- Fixed body of an indoor foot pedal; 20,000 a year. Datum (x, y, z): centre line, toe wall, floor; mm.
- Treadle, 97 wide, swings 2.3° down on a 4 mm pin along x at y 127, z 15. Its rib at y 69 (z 18 at rest) must stop under 1,120 N; the pin takes 800 N down at one end, or 320 N up. Presses beside the rib's middle 60 mm must not rock it. A 15 mm hook, top z 14.2, pulls up at y 25.
- Dowel 3 x 24, upright at (-61.2, 124.2), locks the pin.
- Spring, 14 outside, stands at (0, 59, 6.6).
- Board 54 x 30, centre (0, 86), underside z 11.6; two 2.9 x 9.5 screws. It carries the switch, at y 76.5.
- Six 1 mm leads from the port and cells run under the base's floor and rise behind the board at y 104. Five wires from the treadle's keypad reach the board over y 69 at x -19.
- Two AAA cells end to end, axis y 15, z 27.65; 0.4 mm contacts at x ±49.8.
- Port neck: 12 mm, one flat, z 13.
- Cover sits at z 32.3, to y 23.2; barbs catch at x ±56.9, z 21.
- Steel plate below, z 2 to 2.6; four 2.9 x 9.5 screws. Under it seven 12 mm feet, at (±56, 14.5), (±20, 69), (0, 113) and (±49, 127).

One ABS injection moulding takes every neighbour, so their positions depend on one tool. Walls are 2 mm with 1° draft, and the arms are hollow to keep the wall even.

Downward loads go straight to the floor; the arms' inner walls hold the pin against lift. A 2 mm wall round the board meets the treadle's rib, and two saddles, 8 x 7 mm, stand on the floor under the pin. The floor is 2 mm thick, with 1.2 mm ribs below it that follow the stop wall and hinge and reach the plate. A saddle is the base's weak spot, as all 800 N can fall on one. If it were 4 mm long along the pin, that would give 800/(4 x 4) = 50 MPa, above the 45 MPa or so at which ABS yields. Each is therefore 8 mm long, which gives 800/(8 x 4) = 25 MPa. So thick a block cools more slowly than the 2 mm walls. The treadle's skirt leaves no room outside the saddles, so they reach inward to x ±36.5, into the place of the treadle's hinge cheeks. Before the base is made, these must move 4 mm inward, to x ±35.3, and the treadle's designer is asked to do so. The saddles still need a load test.

A sill 3 mm thick runs from arm to arm at y 69. It catches the treadle's skirt when the foot presses at one side.

The hook's window and the arch over the pin's inner end are open downward, so the mould halves form them. Only the port and the pin's entry need slides.

CAD program (FreeCAD, mm):

```python
"""Base."""

from math import cos, radians, sin, sqrt, tan

import FreeCAD as App
import Part
from FreeCAD import Vector

WALL, RIB, DRAFT, RIB_DRAFT, PLAY = 2, 1.2, 1, 0.5, 0.2
WIDTH, LENGTH, RIM_Z, TOP_Z = 131, 140, 2, 37
CORNER_R, EDGE_R = 14.5, 3.5
ARM_Y, ARM_SLOPE, ARM_BLEND, ARM_R = 58, 6, 60, 22
WELL_Y, WELL_R, FLARE = 76, 50, 3.5
FLOOR_Z, FLOOR_END, FLOOR_RIBS_Y = 6.6, 136, (50, 88)  # more ribs lie under the stop wall and the hinge
BOSS_D, PILOT_D, BOSS_Z, BOSS_CORE, POST_D = 6, 2.3, 14, 3.2, 3  # for 2.9 thread-forming screws
SEAM_Y = 23.3
SEAM_Z = 32.3
CLIP_X = 55.5
CLIP_Y = 14.5
CLIP_W = 6
CLIP_T = 2
CATCH_Z = 21
BARB = 1.2
CLIP_GAP, COVER_KEY, COVER_KEY_X = 0.4, (2, 6, 1.2), 61.7  # keys take a sideways knock off the clips
NAIL_Y, NAIL = 17, (2.5, 10, 5)  # sloping notch for a fingernail or coin
SKIRT_Z, RIB_Z, RIBS_X, RIBS_Y = 11, 18, (10, 30), (49, 69, 83, 93, 108, 120)
STOP_Y, STOP_RELIEF = (RIBS_Y[1], RIBS_Y[4]), 0.5  # lower stop; its top falls away toward the heel by this angle
SILL_T, SILL_GAP = 3, 0.1  # side stops under the skirt, met just after the stop wall
HOOK_T = 3.2
LEDGE_W, LEDGE_Y = 17, (22, 27.7)
HINGE_Y, HINGE_Z, SWING = 127, 15, 2.3
BORE_D = 4.2
LOCK_D = 3
LOCK_L = 24
LOCK_X = -61.2
LOCK_OFFSET = 2.8
SADDLE_X = 40.5
SADDLE = (8, 7)  # along and across the pin; at a length of 4 the ABS would yield
SADDLE_Z = 14.5
ARCH_X = (51.5, 56)
SPRING_Y = 59
SPIGOT_D, SPIGOT_H = 11, 2.5
TAIL_NOTCH = 8
PORT_Z = 13
NECK_D = 12
NECK_FLAT = 5.2
NECK_PLAY = 0.05
CELL_L = 44.3
BAY_X, BAY_Y, BAY_Z, BAY_W, BAY_WALL = 49.8, 15, 22.5, 11, 1.6
SCOOP_L = 18
SCOOP_Y = 2.6
MARK, MARK_Y, MARK_INSET = (5, 1.2, 0.4), 6, 5  # plus and minus signs at the cells' ends
SLOT_T, SHOULDER_T, SHOULDER_GAP = 1, 1, 5.6  # only a cell's nub passes between the shoulders
STRIP_T = 0.4
PIP_H = 1.1
TAG_W = 3
BOARD_Y = 86
BOARD_Z = 11.6
BOARD_T = 1.6
BOARD_SCREWS = ((22.5, -10.5), (-22.5, 10.5))
BOARD_POSTS = ((-23, -11), (23, 12))
TAIL_HEADER = (-19, -8)
LEAD_Y = 104
LEAD_SLOT = (16, 4.6)
PLATE_T = 0.6
PLATE_INSET = 1.4
EAR_X = 54.8
DIMPLE_H = 1.8
TOE_SCREWS, HEEL_SCREWS = ((-38, BAY_Y), (38, BAY_Y)), ((-37, 116), (37, 116))
TOE_FOOT, FOOT_D, FOOT_RIB_PITCH = (56, 14.5), 12, 8.6
FLOOR_FEET = ((-49, HINGE_Y), (49, HINGE_Y), (-20, STOP_Y[0]), (20, STOP_Y[0]), (0, 113))  # under the hinge and the stop wall
PLATE_Z, UNDER_Z, BOARD_TOP = RIM_Z + PLATE_T, FLOOR_Z - WALL, BOARD_Z + BOARD_T
PIP_X = BAY_X - STRIP_T - PIP_H
CELLS_X = (PIP_X - 2 * CELL_L, PIP_X - CELL_L)
SIDES = (-1, 1)
PLATE_SCREWS = TOE_SCREWS + HEEL_SCREWS


def rise(run, angle):
    return run * tan(radians(angle))


PRESSED = App.Placement(Vector(), App.Rotation(Vector(1, 0, 0), SWING), Vector(0, HINGE_Y, HINGE_Z))


def over_pressed(place):
    """The space over a plane that swings with the pressed treadle."""
    space = Part.makeBox(2 * LENGTH, 2 * LENGTH, TOP_Z, Vector(-LENGTH, -LENGTH, 0))
    space.Placement = PRESSED * place
    return space


def creases(body, above):
    """The sharp edges of a body above a height."""
    sharp = []
    for edge in body.Edges:
        point = edge.valueAt((edge.FirstParameter + edge.LastParameter) / 2)
        if point.z <= above:
            continue
        faces = body.ancestorsOfType(edge, Part.Face)
        normals = [f.normalAt(*f.Surface.parameter(point)) for f in faces]
        if normals[0].cross(normals[-1]).Length > sin(radians(20)):
            sharp.append(edge)
    return sharp


def rounded(corners):
    """A closed outline; each corner is a point and the radius that rounds it."""
    turns = []
    for i, (point, r) in enumerate(corners):
        back = (corners[i - 1][0] - point).normalize()
        ahead = (corners[(i + 1) % len(corners)][0] - point).normalize()
        half = back.getAngle(ahead) / 2
        middle = point + (back + ahead).normalize() * (r / sin(half) - r)
        turns.append((point + back * (r / tan(half)), middle, point + ahead * (r / tan(half))))
    edges = []
    for i, (enter, middle, leave) in enumerate(turns):
        if corners[i][1] > 0:
            edges.append(Part.Arc(enter, middle, leave).toShape())
        edges.append(Part.LineSegment(leave, turns[(i + 1) % len(turns)][0]).toShape())
    return Part.Wire(edges)


def plan(inset, end, z):
    """The base's outline, with round toe corners."""
    x, r = WIDTH / 2 - inset, CORNER_R - inset
    return rounded([
        (Vector(-x, inset, z), r),
        (Vector(x, inset, z), r),
        (Vector(x, end, z), 0),
        (Vector(-x, end, z), 0),
    ])


def horseshoe(z, y, r, end):
    """A round toe about y, with sides that flare toward the heel."""
    x0, y0 = r * cos(radians(FLARE)), y - r * sin(radians(FLARE))
    x1 = x0 + rise(end - y0, FLARE)
    left, right = Vector(-x0, y0, z), Vector(x0, y0, z)
    heel_left, heel_right = Vector(-x1, end, z), Vector(x1, end, z)
    return Part.Wire([
        Part.Arc(left, Vector(0, y - r, z), right).toShape(),
        Part.LineSegment(right, heel_right).toShape(),
        Part.LineSegment(heel_right, heel_left).toShape(),
        Part.LineSegment(heel_left, left).toShape(),
    ])


def slot(x, y, z, length, width):
    """An outline along x with round ends."""
    r, run = width / 2, (length - width) / 2
    a, b = Vector(x - run, y - r, z), Vector(x + run, y - r, z)
    c, d = Vector(x + run, y + r, z), Vector(x - run, y + r, z)
    return Part.Wire([
        Part.LineSegment(a, b).toShape(),
        Part.Arc(b, Vector(x + run + r, y, z), c).toShape(),
        Part.LineSegment(c, d).toShape(),
        Part.Arc(d, Vector(x - run - r, y, z), a).toShape(),
    ])


def blade(at, thick, z0, z1, draft=RIB_DRAFT):
    """The section of a rib or slot: thick at z0, growing with its draft toward z1."""
    half = thick / 2 + rise(abs(z1 - z0), draft)
    return [(at - thick / 2, z0), (at + thick / 2, z0), (at + half, z1), (at - half, z1)]


def bar(section, along):
    """A straight bar with a polygon as its section."""
    return Part.Face(Part.makePolygon([*section, section[0]])).extrude(along)


def blocks(places, length, width, z0, z1, draft=RIB_DRAFT):
    """Blocks with their full size at z0, narrowing with their draft toward z1."""
    def section(inset, z):
        x, y = length / 2 - inset, width / 2 - inset
        return Part.makePolygon(
            [Vector(-x, -y, z), Vector(x, -y, z), Vector(x, y, z), Vector(-x, y, z), Vector(-x, -y, z)]
        )

    block = Part.makeLoft([section(0, z0), section(rise(z1 - z0, draft), z1)], True, True)
    return [block.translated(Vector(x, y, 0)) for x, y in places]


def boxes(places, length, width, height, z):
    """Straight boxes that stand on z."""
    return [Part.makeBox(length, width, height, Vector(x - length / 2, y - width / 2, z)) for x, y in places]


def cylinders(places, r, height, z):
    """Upright cylinders that stand on z."""
    return [Part.makeCylinder(r, height, Vector(x, y, z)) for x, y in places]


def cones(places, r0, r1, z0, z1):
    """Round bosses or cores, with radius r0 at z0 and r1 at z1."""
    return [Part.makeCone(r0, r1, z1 - z0, Vector(x, y, z0)) for x, y in places]


def housing(inset):
    """The solid U of base and cover, or the room inside it."""
    top, end = TOP_Z - inset, LENGTH - inset
    knee, heel_z = ARM_Y - rise(inset, ARM_SLOPE / 2), top - rise(end - ARM_Y, ARM_SLOPE)
    heel_y = end - rise(heel_z, DRAFT)
    side = Part.Face(rounded([
        (Vector(-WIDTH, -5, 0), 0),
        (Vector(-WIDTH, end, 0), 0),
        (Vector(-WIDTH, heel_y, heel_z), ARM_R - inset),
        (Vector(-WIDTH, knee, top), ARM_BLEND - inset),
        (Vector(-WIDTH, -5, top), 0),
    ])).extrude(Vector(2 * WIDTH, 0, 0))
    well_r = WELL_R + inset
    well = Part.makeLoft(
        [
            horseshoe(0, WELL_Y, well_r - rise(TOP_Z, DRAFT), LENGTH + 5),
            horseshoe(TOP_Z, WELL_Y, well_r, LENGTH + 5),
        ],
        True,
        True,
    )
    body = Part.makeLoft(
        [
            plan(inset, LENGTH + 5, RIM_Z),
            plan(inset + rise(TOP_Z, DRAFT), LENGTH + 5, RIM_Z + TOP_Z),
        ],
        True,
        True,
    )
    body = body.common(side).cut(well)
    return body.makeFillet(EDGE_R - inset, creases(body, RIM_Z + 1))


def cell_bay(grow):
    """The step for the cover, the trough with its finger scoops, and the cores of the toe bosses; grow: share of the wall."""
    deck, wall = grow * WALL, grow * BAY_WALL
    boss_z, boss_r = BOSS_Z - grow * (BOSS_Z - PLATE_Z - DIMPLE_H), (BOSS_CORE + grow * (BOSS_D - BOSS_CORE)) / 2
    scoops = [((x + CELL_L / 2, (SCOOP_Y + BAY_Y) / 2), SCOOP_L, BAY_Y - SCOOP_Y) for x in CELLS_X]
    step = blade(0, 2 * (SEAM_Y + deck), SEAM_Z - deck, TOP_Z + 1, DRAFT)
    bay = bar([Vector(-WIDTH, y, z) for y, z in step], Vector(2 * WIDTH, 0, 0))
    for at, length, width in (((0, BAY_Y), 2 * BAY_X, BAY_W), *scoops):
        bay = bay.fuse(blocks([at], length + 2 * wall, width + 2 * wall, BAY_Z - deck, SEAM_Z - deck, -DRAFT))
    return bay.fuse(cones(TOE_SCREWS, boss_r, boss_r + rise(BAY_Z - boss_z, DRAFT), boss_z, BAY_Z))


def windows():
    """Openings in the inner wall: the ledge for the treadle's hook, and an arch over the hinge pin's inner end."""
    ledge = bar(
        [Vector(x, LEDGE_Y[0], z) for x, z in blade(0, LEDGE_W, SKIRT_Z + HOOK_T, RIM_Z, DRAFT)],
        Vector(0, LEDGE_Y[1] - LEDGE_Y[0], 0),
    )
    r = BORE_D / 2
    half = r + rise(HINGE_Z - RIM_Z, DRAFT)
    x = ARCH_X[0]
    a, b = Vector(x, HINGE_Y + r, HINGE_Z), Vector(x, HINGE_Y - r, HINGE_Z)
    c, d = Vector(x, HINGE_Y - half, RIM_Z), Vector(x, HINGE_Y + half, RIM_Z)
    arch = Part.Face(Part.Wire([
        Part.Arc(a, Vector(x, HINGE_Y, HINGE_Z + r), b).toShape(),
        Part.LineSegment(b, c).toShape(),
        Part.LineSegment(c, d).toShape(),
        Part.LineSegment(d, a).toShape(),
    ])).extrude(Vector(ARCH_X[1] - ARCH_X[0], 0, 0))
    return ledge.fuse(arch)


def neck(play=0):
    """The bezel's neck, with a flat against turning."""
    r, flat = NECK_D / 2 + play, NECK_FLAT + play
    half = sqrt(r**2 - flat**2)
    left, right = Vector(-half, 0, PORT_Z + flat), Vector(half, 0, PORT_Z + flat)
    return Part.Face(Part.Wire([
        Part.Arc(left, Vector(0, 0, PORT_Z - r), right).toShape(),
        Part.LineSegment(right, left).toShape(),
    ]))


def stop_wall():
    """A wall round the board, on which the treadle's ribs land: first in front of the switch, behind it only when they sag."""
    front, back = STOP_Y
    lean = rise(RIB_Z - FLOOR_Z, RIB_DRAFT)

    def outline(inset, z):
        x, r = RIBS_X[1] + WALL / 2 - inset, 1.5 * WALL - inset
        y0, y1 = front - WALL / 2 + inset, back + WALL / 2 - inset
        return rounded([(Vector(*at, z), r) for at in ((-x, y0), (x, y0), (x, y1), (-x, y1))])

    def prism(low, high):
        return Part.makeLoft([outline(low, FLOOR_Z), outline(high, RIB_Z)], True, True)

    notch = bar(
        [Vector(x, front - WALL, z) for x, z in blade(TAIL_HEADER[0], TAIL_NOTCH, BOARD_TOP, RIB_Z, DRAFT)],
        Vector(0, 2 * WALL, 0),
    )
    relief = App.Placement(Vector(0, front - WALL / 2, RIB_Z), App.Rotation(Vector(1, 0, 0), -STOP_RELIEF))
    return prism(0, lean).cut(prism(WALL, WALL - lean)).cut(over_pressed(relief)).cut(notch)


def sill():
    """A low rib from arm to arm under the stop wall's front. It catches the skirt when the treadle is pressed at one side."""
    rib = blocks([(0, STOP_Y[0])], 2 * WELL_R, SILL_T, FLOOR_Z, SKIRT_Z)[0]
    return rib.cut(over_pressed(App.Placement(Vector(0, 0, SKIRT_Z - SILL_GAP), App.Rotation())))


def make_base():
    keeper_x, rib_x = CLIP_X + CLIP_T / 2 + CLIP_GAP, BAY_X + BAY_WALL - RIB / 4
    board_screws = [(x, BOARD_Y + y) for x, y in BOARD_SCREWS]
    board_posts = [(x, BOARD_Y + y) for x, y in BOARD_POSTS]

    room = housing(WALL).cut(cell_bay(1))
    # ribs over the toe feet
    foot_ribs = [(s * (rib_x + FOOT_D), TOE_FOOT[1] + t * FOOT_RIB_PITCH / 2) for s in SIDES for t in SIDES]
    room = room.cut(blocks(foot_ribs, 2 * FOOT_D, RIB, PLATE_Z, SEAM_Z, -RIB_DRAFT))
    cross_ribs = [(s * (keeper_x + WALL), TOE_FOOT[1]) for s in SIDES]
    room = room.cut(blocks(cross_ribs, RIB, FOOT_RIB_PITCH, PLATE_Z, SEAM_Z, -RIB_DRAFT))
    # keepers for the cover's clips
    keepers = [(s * (keeper_x + BAY_WALL / 2), CLIP_Y) for s in SIDES]
    room = room.cut(blocks(keepers, BAY_WALL, FOOT_RIB_PITCH, CATCH_Z, SEAM_Z, -RIB_DRAFT))
    # lug for the lock pin
    lean = 2 * rise(TOP_Z, RIB_DRAFT)
    lug_x, lug_y = LOCK_X - LOCK_D, HINGE_Y - LOCK_OFFSET
    room = room.cut(
        Part.makeLoft(
            [
                slot(lug_x, lug_y, PLATE_Z, 4 * LOCK_D, 2 * LOCK_D),
                slot(lug_x, lug_y, PLATE_Z + TOP_Z, 4 * LOCK_D + lean, 2 * LOCK_D + lean),
            ],
            True,
            True,
        )
    )

    base = housing(0).cut(room).cut(cell_bay(0))

    # Ribbed floor, recessed for the plate
    floor = Part.Face(horseshoe(RIM_Z, WELL_Y, WELL_R + WALL / 4, LENGTH)).extrude(Vector(0, 0, FLOOR_Z - RIM_Z))
    floor_top_end = FLOOR_END - rise(FLOOR_Z - RIM_Z, DRAFT)
    floor_section = [(0, RIM_Z), (FLOOR_END, RIM_Z), (floor_top_end, FLOOR_Z), (0, FLOOR_Z)]
    floor = floor.common(bar([Vector(-WIDTH, y, z) for y, z in floor_section], Vector(2 * WIDTH, 0, 0)))
    base = base.fuse(floor)
    depth = UNDER_Z - RIM_Z
    recess = Part.Face(horseshoe(RIM_Z, WELL_Y, WELL_R - WALL / 4, FLOOR_END - WALL)).extrude(Vector(0, 0, depth))
    pockets = recess.cut(boxes([(0, y) for y in (*FLOOR_RIBS_Y, *STOP_Y, HINGE_Y)], WIDTH, RIB, depth, RIM_Z))
    # channel for the leads
    pockets = pockets.fuse(boxes([(0, LEAD_Y / 2)], 2 * RIBS_X[0], LEAD_Y, depth, RIM_Z))
    pockets = pockets.cut(boxes([(s * x, 0) for s in SIDES for x in RIBS_X], RIB, 2 * LENGTH, depth, RIM_Z))
    # rings back the plate over the feet
    pockets = pockets.cut(cylinders(FLOOR_FEET, FOOT_D / 2, depth, RIM_Z))
    pockets = pockets.fuse(cylinders(FLOOR_FEET, FOOT_D / 2 - WALL, depth, RIM_Z))
    base = base.cut(pockets.common(recess))
    base = base.cut(Part.Face(plate_outline(PLAY)).extrude(Vector(0, 0, PLATE_T)))

    # Bosses, posts, stop wall, sill and spring spigot
    for z0, z1, d, places in ((PLATE_Z + DIMPLE_H, BOSS_Z, BOSS_D, HEEL_SCREWS),
                              (PLATE_Z + PLAY, BOARD_Z, BOSS_D, board_screws),
                              (FLOOR_Z, BOARD_Z, POST_D, board_posts)):
        base = base.fuse(cones(places, d / 2 + rise(z1 - z0, DRAFT), d / 2, z0, z1))
    base = base.fuse(stop_wall()).fuse(sill())
    spring = Vector(0, SPRING_Y, FLOOR_Z)
    base = base.fuse(
        Part.makeCylinder(SPIGOT_D / 2, SPIGOT_H, spring).cut(
            Part.makeCylinder(SPIGOT_D / 2 - RIB, SPIGOT_H, spring)
        )
    )

    # Saddles and bores of the hinge pin and its lock pin
    base = base.fuse(blocks([(s * SADDLE_X, HINGE_Y) for s in SIDES], *SADDLE, FLOOR_Z, SADDLE_Z))
    base = base.cut(
        Part.makeCylinder(BORE_D / 2, WIDTH, Vector(ARCH_X[0] - WIDTH, HINGE_Y, HINGE_Z), Vector(1, 0, 0))
    )
    base = base.cut(windows())
    lock_r = LOCK_D / 2 + PLAY / 4
    base = base.cut(
        cones([(LOCK_X, HINGE_Y - LOCK_OFFSET)], lock_r + rise(LOCK_L, RIB_DRAFT), lock_r, PLATE_Z, PLATE_Z + LOCK_L + PLAY)
    )
    base = base.fuse(boxes([(s * COVER_KEY_X, NAIL_Y) for s in SIDES], *COVER_KEY, SEAM_Z))

    # Shoulders in front of the contacts; plus and minus signs on the deck
    shoulders = [
        (s * (BAY_X - SLOT_T - SHOULDER_T / 2), BAY_Y + t * (BAY_W + BAY_WALL + SHOULDER_GAP) / 4)
        for s in SIDES for t in SIDES
    ]
    base = base.fuse(blocks(shoulders, SHOULDER_T, (BAY_W + BAY_WALL - SHOULDER_GAP) / 2, BAY_Z, SEAM_Z))
    mark_l, mark_w, mark_h = MARK
    minus = [(x + MARK_INSET, MARK_Y) for x in CELLS_X]
    plus = [(x + CELL_L - MARK_INSET, MARK_Y) for x in CELLS_X]
    base = base.cut(boxes(minus + plus, mark_l, mark_w, mark_h, SEAM_Z - mark_h))
    base = base.cut(boxes(plus, mark_w, mark_l, mark_h, SEAM_Z - mark_h))

    # Holes: screws, leads and contact tags; clips; port
    base = base.cut(cylinders([*PLATE_SCREWS, *board_screws], PILOT_D / 2, BOSS_Z, 0))
    base = base.cut(Part.Face(slot(0, LEAD_Y, 0, *LEAD_SLOT)).extrude(Vector(0, 0, BOSS_Z)))
    tags = [(s * (BAY_X - SLOT_T / 2), BAY_Y) for s in SIDES]
    base = base.cut(boxes(tags, SLOT_T, TAG_W + 2 * PLAY, WALL, BAY_Z - WALL))
    clips = [(s * (keeper_x - CLIP_T / 2 - BARB), CLIP_Y) for s in SIDES]
    base = base.cut(boxes(clips, CLIP_T + 2 * BARB, CLIP_W + CLIP_GAP, WALL, SEAM_Z - WALL))
    nail = [(0, 0), (0, -NAIL[2]), (NAIL[0], 0)]
    base = base.cut(
        bar(
            [Vector(x - WIDTH / 2, NAIL_Y - NAIL[1] / 2, SEAM_Z + z) for x, z in nail],
            Vector(0, NAIL[1], 0),
        )
    )
    base = base.cut(neck(NECK_PLAY).extrude(Vector(0, 2 * WALL, 0)))
    return base.removeSplitter()


def plate_outline(play=0):
    """It follows the rim; two ears close the hollow arms."""
    inset = PLATE_INSET - play
    x, end, r = WIDTH / 2 - inset, LENGTH - inset, CORNER_R - inset
    ear_x, ear_y = EAR_X - play, FLOOR_END - WALL - PLAY + play
    return rounded([
        (Vector(-x, inset, RIM_Z), r),
        (Vector(x, inset, RIM_Z), r),
        (Vector(x, end, RIM_Z), WALL),
        (Vector(ear_x, end, RIM_Z), WALL),
        (Vector(ear_x, ear_y, RIM_Z), WALL),
        (Vector(-ear_x, ear_y, RIM_Z), WALL),
        (Vector(-ear_x, end, RIM_Z), WALL),
        (Vector(-x, end, RIM_Z), WALL),
    ])


result = make_base()
Part.show(result)
```
